Soft, coloured grip cover for a valve's steel hand lever.

- The lever is a strip, 20 mm wide and 3 mm thick, with a round end 142 mm from the stem's axis.
- Towards the stem, the grip bends down at 68° with a 4.5 mm inside radius. The bend's corner lies 27.7 mm from the axis. The sloping part is 21.5 mm high.
- The hand pushes sideways with up to 160 N, its middle 100 mm from the axis, and may also pull along the grip. The cover must not slip off.
- Finger room below the bare strip is 31 mm, and 25 mm must remain.
- Room air up to 40 °C, gloved hands, wiping with isopropanol.
- The valve may reach 150 °C at its seals, and the steel lever carries heat from the stem.
- 2,000 a year.

Plasticised PVC is soft, cheap and easy to colour. It is moulded straight over the finished lever, so it takes the strip's exact shape and needs no glue.

Common plasticised PVC bears only about 60 °C. With the valve at 150 °C, the lever reaches about 100 °C at the cover's mouth, reckoned as a steel fin (25 W/m K) that loses 10 W/m² K to the air. So a PVC grade for 105 °C, as used on cables, must be chosen before the cover is made. The mouth is then still too hot to hold, and the hand must keep to the outer end.

The wall is 1.25 mm on the strip's faces and edges, which makes the grip 22.5 × 5.5 mm with corners rounded at 1.8 mm. Over the strip's square corners 1.0 mm is left. It takes only 1.25 mm of the finger room.

The cover does not stop at the bend. It runs on 9.5 mm down the slope, so a pull along the grip has to drag the mouth round the corner. The far end is closed round the lever's tip.

In the mould the long strip would bend under the plastic's pressure. Pins from below, at 60, 95 and 130 mm from the stem, support it. The plastic must enter from above, so that it presses the strip onto the pins and does not lift it. They leave three 2.5 mm holes in the underside, where they are out of sight but can hold dirt.

CAD program (build123d, mm):

```python
"""Sleeve."""

from math import radians, tan
from build123d import *

PLAY = 0.1
STOP_LOW = 32.5
STEM_THREAD = 10
LEVER_FLATS = 7
LEVER_AT, LEVER_L, LEVER_W, LEVER_T, BEND_R = 44.5, 142, 20, 3, 4.5
CRANK_AT, CRANK_ANGLE, CRANK_RISE = 19, 68, 21.5
TAB_AT, TAB_W, TAB_DROP, TAPER_FROM = 12.5, 8, LEVER_AT - STOP_LOW, 3
LEVER_HOLE = STEM_THREAD + 2 * PLAY
BEND_K = 0.43  # place of the neutral layer in a bend
SLEEVE_WALL, SLEEVE_R, SLEEVE_LIP = 1.25, 1.8, 9.5
STEADY_D, STEADY_AT = 2.5, (60, 95, 130)  # holes underneath, left by the pins that steady the lever in the mould
UP = (Align.CENTER, Align.CENTER, Align.MIN)


def boss(d, low, high, mode=Mode.ADD):
    """Adds a round on the z axis, between two heights, to the part being built."""
    with Locations((0, 0, low)):
        Cylinder(d / 2, high - low, align=UP, mode=mode)


def bore(d, low, high):
    boss(d, low, high, Mode.SUBTRACT)


def lever_line():
    """Corners of the middle line of the lever's strip in x and z: tab end, tail, foot and top of the crank, start of the round tip."""
    mid = LEVER_T / 2
    top = CRANK_AT + CRANK_RISE / tan(radians(CRANK_ANGLE))
    return [(-TAB_AT - mid, -TAB_DROP), (-TAB_AT - mid, mid), (CRANK_AT, mid), (top, mid + CRANK_RISE), (LEVER_L - LEVER_W / 2, mid + CRANK_RISE)]


def make_lever():
    _, (tab, mid), *crank = lever_line()
    heel, bend = BEND_R - TAB_AT, BEND_R + mid  # where the tab's bend begins, and the bends' middle radius
    arc = radians(90) * (BEND_R + BEND_K * LEVER_T)

    def width(angle):
        """The tail narrows evenly, right round its bend, to the stop tab."""
        return TAB_W + (LEVER_W - TAB_W) * arc * (1 - angle / 90) / (arc - heel - TAPER_FROM)

    with BuildPart() as lever:
        # Crank and grip
        with BuildLine(Plane.XZ) as path:
            FilletPolyline((-TAPER_FROM, mid), *crank, radius=bend)
        with BuildSketch(Plane.YZ.offset(-TAPER_FROM)), Locations((0, mid)):
            Rectangle(LEVER_W, LEVER_T)
        sweep(path=path.wire())
        with Locations((crank[-1][0], 0, CRANK_RISE)):
            Cylinder(LEVER_W / 2, LEVER_T, align=UP)
        # Tail, its bend and the stop tab
        with BuildSketch():
            Polygon((heel, -width(0) / 2), (-TAPER_FROM, -LEVER_W / 2), (-TAPER_FROM, LEVER_W / 2), (heel, width(0) / 2), align=None)
        extrude(amount=LEVER_T)
        for angle in range(0, 91, 15):
            with BuildSketch(Pos(heel, 0, -BEND_R) * Rot(0, -90 - angle, 0)), Locations((bend, 0)):
                Rectangle(LEVER_T, width(angle))
        loft()
        with Locations((tab, 0, -TAB_DROP)):
            Box(LEVER_T, TAB_W, TAB_DROP - BEND_R, align=UP)
        # A double-D hole takes the stem
        with BuildSketch():
            Circle(LEVER_HOLE / 2)
            Rectangle(LEVER_W, LEVER_FLATS, mode=Mode.INTERSECT)
        extrude(amount=LEVER_T, mode=Mode.SUBTRACT)
    return lever.part


def sleeve_form():
    """The outside of the sleeve, from its mouth on the crank to the tip."""
    *_, foot, top, tip = [Vector(x, 0, z) for x, z in lever_line()]
    slope = (top - foot).normalized()
    mouth = top - slope * SLEEVE_LIP
    wide, thick = LEVER_W + 2 * SLEEVE_WALL, LEVER_T + 2 * SLEEVE_WALL
    with BuildPart() as sleeve:
        with BuildLine() as path:
            FilletPolyline(mouth, top, tip, radius=BEND_R + LEVER_T / 2)
        with BuildSketch(Plane(mouth, x_dir=(0, 1, 0), z_dir=slope)):
            RectangleRounded(wide, thick, SLEEVE_R)
        sweep(path=path.wire())
        with BuildSketch(Plane(tip, x_dir=(0, 1, 0), z_dir=(1, 0, 0))):
            RectangleRounded(wide, thick, SLEEVE_R)
            split(bisect_by=Plane.YZ, keep=Keep.BOTTOM)
        revolve(axis=Axis(tip, (0, 0, 1)), revolution_arc=180)
    return sleeve.part


with BuildPart() as sleeve:
    add(sleeve_form())
    add(make_lever(), mode=Mode.SUBTRACT)
    with Locations([(x, 0) for x in STEADY_AT]):
        bore(STEADY_D, 0, CRANK_RISE)

result = sleeve.part
```
